Where the coil enters a lamination tool, its front edge needs a guide that also keeps it from rising. The strip is 55 mm wide, up to 0.2 over, 0.5 thick, and rides 2 mm above the die face. Up to 1 mm is ground off that face over time, lowering the guide but not the strip.

Datum: tool centre on the die face, x against the feed. The die plate ends at x 313; guidance should reach about x 350. Fixings in the plate: M4 at x 240 and 297, 5 m6 dowels at x 254.5 and 283, all at y −38. A strip support hangs underneath on an M4 screw at (330, −38). Two hard pads, 4.92 mm square, are bonded in at (288, −29.5) and (325, −29.5). A 5 mm punch works at (268.5, −22.3). Screw heads in the plate begin at y −56. Ten a year.

The strip's top runs 2.5 mm above the face. A channel 3.6 mm high leaves 1.1 mm now and still 0.1 mm after 1 mm of grinding. A 5 mm bar then keeps a lip 1.4 mm thick, which reaches 2 mm over the strip. The channel wall is at y −27.65, so with an equal guide opposite it passes a 55.2 mm coil.

The rail is milled from O1, hardened and ground, since the strip rubs on it all day. The channel is an open rebate that a cutter and a grinding wheel can both reach.

It runs from x 226 to 348. Over the last 8 mm the inner edge flares by 3.5 mm to lead in a new strip. The lip would pass only 0.7 mm from the punch, so a notch 14 mm wide opens it there. Square windows take the pads. Screws are countersunk flush, and the dowels press into 5 mm holes.

The model, in CadQuery:

```python
"""Front entry rail."""

import cadquery as cq

PITCH, STRIP_W = 53, 55
ENTRY_PLAY = 0.3  # the entry rails pass coil slit 0.2 over size
BLANK_X = -235
SHAFT_X = BLANK_X + 9 * PITCH
PIERCE_X = SHAFT_X + PITCH / 2
LENGTH = 626
WIRE_R = 0.2  # corner that the wire leaves
RAIL_T, RAIL_IN, RAIL_OUT, RAIL_CORNER, RAIL_EDGE = 5, 25.5, 50.5, 2, 0.4
CHANNEL_H = 3.6  # rebate under the lip
ENTRY_FROM, ENTRY_TO, FLARE_L, FLARE_W = 226, 348, 8, 3.5
ENTRY_HOLE_Y, ENTRY_SCREW_X, ENTRY_DOWEL_X, SUPPORT_SCREW_X = 38, (240, 297), (254.5, 283), 330
PUNCH_NOTCH_W, PUNCH_NOTCH_Y = 14, 31
PAD_W, PAD_X, PAD_Y = 5, (288, 325), 29.5  # carbide pads on which the strip's edges run in
RAIL_CLEAR = 4.5
RAIL_SINK_D = 9.6
RAIL_DOWEL_D = 5
SUPPORT_M = 4


def entry_rail_outline(side):
    c = RAIL_CORNER
    corners = [(ENTRY_FROM, RAIL_IN + c), (ENTRY_FROM + c, RAIL_IN), (ENTRY_TO - FLARE_L, RAIL_IN), (ENTRY_TO, RAIL_IN + FLARE_W),
               (ENTRY_TO, RAIL_OUT), (ENTRY_FROM + c, RAIL_OUT), (ENTRY_FROM, RAIL_OUT - c)]
    return [(x, side * y) for x, y in corners[::side]]


side = -1

bar = (
    cq.Workplane("XY")
    .polyline(entry_rail_outline(side))
    .close()
    .extrude(RAIL_T)
    .faces("|Z")
    .edges()
    .chamfer(RAIL_EDGE)
)

channel = (
    cq.Workplane("YZ")
    .rect(STRIP_W + ENTRY_PLAY, 2 * CHANNEL_H)
    .extrude(LENGTH, both=True)
    .edges("|X")
    .fillet(WIRE_R)
)

notch_l = 2 * (PUNCH_NOTCH_Y - RAIL_IN)
notch = (
    cq.Workplane("XY", origin=(PIERCE_X, side * RAIL_IN, 0))
    .rect(PUNCH_NOTCH_W, notch_l)
    .extrude(RAIL_T)
    .edges("|Z")
    .fillet(WIRE_R)
)

# The room of the edge break round the notch
break_outline = (
    cq.Sketch()
    .rect(PUNCH_NOTCH_W + 2 * RAIL_EDGE, notch_l + 2 * RAIL_EDGE)
    .vertices()
    .fillet(WIRE_R + RAIL_EDGE)
    .reset()
)
notch_break = (
    cq.Workplane("XY", origin=(PIERCE_X, side * RAIL_IN, RAIL_T))
    .placeSketch(break_outline)
    .extrude(-RAIL_EDGE, taper=45)
)

pad_windows = (
    cq.Workplane("XY")
    .pushPoints([(x, side * PAD_Y) for x in PAD_X])
    .rect(PAD_W, PAD_W)
    .extrude(RAIL_T)
    .edges("|Z")
    .fillet(WIRE_R)
)

hole_y = side * ENTRY_HOLE_Y

result = (
    bar.cut(channel)
    .cut(notch)
    .cut(pad_windows)
    .cut(notch_break)
    .copyWorkplane(cq.Workplane("XY", origin=(0, 0, RAIL_T)))
    .pushPoints([(x, hole_y) for x in ENTRY_SCREW_X])
    .cskHole(RAIL_CLEAR, RAIL_SINK_D, 90)
    .pushPoints([(x, hole_y) for x in ENTRY_DOWEL_X])
    .hole(RAIL_DOWEL_D)
    .pushPoints([(SUPPORT_SCREW_X, hole_y)])
    .hole(SUPPORT_M)
)
```
